A freezer door is a skin of 0.8 mm steel filled with rigid foam. Its three hinges are screwed to the door's edge, and this part, inside the door, holds the screws of one hinge.

1. Two M6 screws per hinge, one above the other, 50 mm apart, 41 mm behind the door's front face. They reach 10 mm past the skin's inner face.
2. The edge is flat inside from 25 to 58 mm behind the front face.
3. When the open door is pushed against its stop, one hinge may see 44 Nm about the vertical.
4. The foam weighs 40 kg/m³ and crushes at about 0.2 MPa. The thin skin should not have to take the moment.
5. The part goes in from the open back of the door before foaming and can never be reached again.
6. 1,200 a year.

The moment has to end up in weak foam, so the part needs a long arm there. I use an aluminium 6061-T6 angle, sawn into 80 mm lengths, drilled and tapped.

The short leg, 32 mm wide and 8 mm thick, lies on the flat of the edge from 25 to 57 mm behind the front face. Its two M6 threads are 8 mm long.

The other leg reaches 150 mm into the door. With 44 Nm on it, the foam sees 6 × 44,000 / (80 × 150²) = 0.15 MPa, below its 0.2 MPa. A 100 mm leg would give 0.33 MPa and crush it.

At its root the leg is stressed to 44,000 / (80 × 8² / 6) = 52 MPa, which 6061-T6 takes easily. The leg stands at the front edge of the short one, clear of the screws' ends.

CAD program (CadQuery, mm):

```python
"""Door anchor. z = 0 is the skin's inner face, and the long leg reaches into the door along -z.
x runs toward the door's back and y up, from midway between the screws, 41 mm behind the front face."""

import cadquery as cq

PLATE_PITCH = 50
ANCHOR, ANCHOR_LEG = (150, 80, 8), 32  # the long leg's reach, the height and the thickness; the short leg's width

reach, high, t = ANCHOR

# A bar under z = 0, with a thread on either side of the origin.
leg = (
    cq.Workplane("XY", origin=(0, 0, -t))
    .box(ANCHOR_LEG, high, t, centered=(True, True, False))
    .faces(">Z")
    .workplane(origin=(0, 0, 0))
    .rarray(1, PLATE_PITCH, 1, 2)
    .hole(6)
)
web = cq.Workplane("XY", origin=((t - ANCHOR_LEG) / 2, 0, -reach)).box(
    t, high, reach, centered=(True, True, False)
)
anchor = leg.union(web)

result = anchor
```
